A folding wheelchair has a cloth seat slung between two rails 406 mm apart and 430 mm long, and a rider of up to 100 kg may sit on it for hours. Design the soft core of a loose cushion for it: sewn hems along both sides leave about 365 mm of flat cloth between them, a stretch cover 1 mm thick goes over the core, and the cushion is lifted off by hand whenever the chair is folded. We need 300 a year.

The rider's 1,000 N should spread over as much cloth as there is. With its cover the cushion may be 360 mm wide, just inside the hems, and I make it 400 mm long. The core is 1 mm less all round: 398 x 358 mm at the base and 74 mm thick. Over that area the mean pressure is about 7 kPa.

A thin pad would keep the seat low for transfers and be easy to carry, but it wouldn't do for hours of sitting. The sling below gives, yet it doesn't spread the load under the sit bones, where the pressure is a few times the mean; there 29 mm of seating foam would be pressed almost flat, and the rider would risk pressure sores. The sit bones must sink in about 40 mm before the hips and thighs carry their share, and a core of 74 mm allows that and still keeps 34 mm of squeezed foam beneath them. With its cover the cushion is 75 mm thick, and the seat is 45 mm higher than on a 30 mm one.

The lap belt's ends are bolted on about 50 mm above the cloth, lower than the top of the cushion. I have asked the belt's designer to lead its webbing 45 mm higher across the lap; the ends stay where they are.

I have it poured as cold-cure foam in a shut mould. That gives a closed skin and shaped edges, which cutting from block wouldn't. The sides lean in by 5 degrees, so the pad leaves the mould freely. The top edge is rounded to 13 mm, so that it doesn't press into the thighs, and the corners to 35 mm, so that the cover stretches over them without creasing.

CAD program (CadQuery, mm):

```python
"""Seat foam."""

import cadquery as cq

COVER_T = 1
SEAT_PAD = (400, 360, 75)  # with the cover; thick enough for the sit bones to sink in


def pad_body(size, inset):
    length, width, height = size
    section = (
        cq.Sketch()
        .rect(length - 2 * inset, width - 2 * inset)
        .vertices()
        .fillet(36 - inset)
        .reset()
    )
    return (
        cq.Workplane("XY")
        .placeSketch(section)
        .extrude(height - inset, taper=5)
        .faces(">Z")
        .edges()
        .fillet(14 - inset)
    )


def make_seat_foam():
    return pad_body(SEAT_PAD, COVER_T)


result = make_seat_foam()
```
